- Plugs the front of an air valve's bore, and is the cylinder in which the spool's nose slides.
- All depths are from the body's front face, which it may not overhang.
- The body offers an M8 × 0.75 thread 6.5 mm deep, a 7.25 mm hole down to a step at 8 mm, and beyond it a 6.5 mm bore. An exhaust chamber opens at 20.2 mm and must stay clear.
- Spool nose: 4.85 mm, its end at 16.5 mm at rest, moving 3 mm toward the front. Its lip seal, for a 5 mm bore, lies at 17.4 to 19.0 mm at rest and is pushed in from the chamber's side.
- A return spring, 4.4 mm outside, needs 9.5 mm in front of the resting nose.
- Load in the 10 bar test, exhaust shut: 50 mm² over the thread × 1.0 MPa = 50 N, plus 3 N of spring.
- Hosed down outside; unoiled air inside.
- 140,000 a year.

The nose's cylinder must share the axis of the valve's bore, so thread, shoulder, sleeve and reamed bore are turned in one chucking from 6061 aluminium, then anodised for the sliding seal.

The sleeve is 6.45 mm outside and fits the 6.5 mm bore, which centres it better than a thread could. It ends at 20 mm: past the lip seal at rest, and just short of the exhaust chamber. A ramp at its mouth lets the seal enter unharmed.

A 7 mm shoulder lands on the body's step at 8 mm. This fixes the depth, and with it the spring's length: the floor is at 7 mm, 9.5 mm from the resting nose. The last 1 mm above the floor stays at 4.8 mm, so the reamer needn't reach the bottom.

The thread is 4.5 mm long, six turns for only 53 N, and takes sealant, which keeps exhaust air in and wash water out. A slot 1.5 mm wide and deep turns the cap, which ends flush with the body.

CAD program (build123d, mm):

```python
"""End cap. Screwed home against the body's step; its sleeve is the cylinder of the spool's nose."""

from math import sqrt
from build123d import *

LEAD_IN = 0.25  # every edge that a seal passes has a ramp this deep
LEAD_L = LEAD_IN * sqrt(3)
NOSE_BORE = 5
CAP_D = 8
CAP_THREAD = 4.5
CAP_DRILL = 8
CAP_SLOT = 1.5
CAP_L, CAP_FLOOR, CAP_NECK, CAP_SLEEVE, CAP_SEAT = 20, 7, 7, 6.45, (4.8, 1)
UP = (Align.CENTER, Align.CENTER, Align.MIN)
DOWN = (Align.CENTER, Align.CENTER, Align.MAX)


def span(u0, u1, v0, v1, r=0, mode=Mode.ADD):
    """A rectangle given by its edges."""
    with Locations(((u0 + u1) / 2, (v0 + v1) / 2)):
        return RectangleRounded(u1 - u0, v1 - v0, r, mode=mode) if r else Rectangle(u1 - u0, v1 - v0, mode=mode)


def turned(*steps):
    """A solid round z from (diameter, from, to) steps."""
    with BuildPart() as piece:
        with BuildSketch(Plane.XZ):
            for d, start, end in steps:
                span(0, d / 2, start, end)
        revolve(axis=Axis.Z)
    return piece.part


def lead_in(d):
    """Cuts the ramp at the mouth of a bore that lies below the origin."""
    Cone(d / 2, d / 2 + LEAD_IN, LEAD_L, align=DOWN, mode=Mode.SUBTRACT)


with BuildPart() as cap:
    add(turned((CAP_D, 0, CAP_THREAD), (CAP_NECK, 0, CAP_DRILL), (CAP_SLEEVE, 0, CAP_L)))
    add(turned((CAP_SEAT[0], CAP_FLOOR, CAP_L), (NOSE_BORE, CAP_FLOOR + CAP_SEAT[1], CAP_L)), mode=Mode.SUBTRACT)
    Box(CAP_D, CAP_SLOT, CAP_SLOT, align=UP, mode=Mode.SUBTRACT)
    with Locations((0, 0, CAP_L)):
        lead_in(NOSE_BORE)

result = cap.part
```
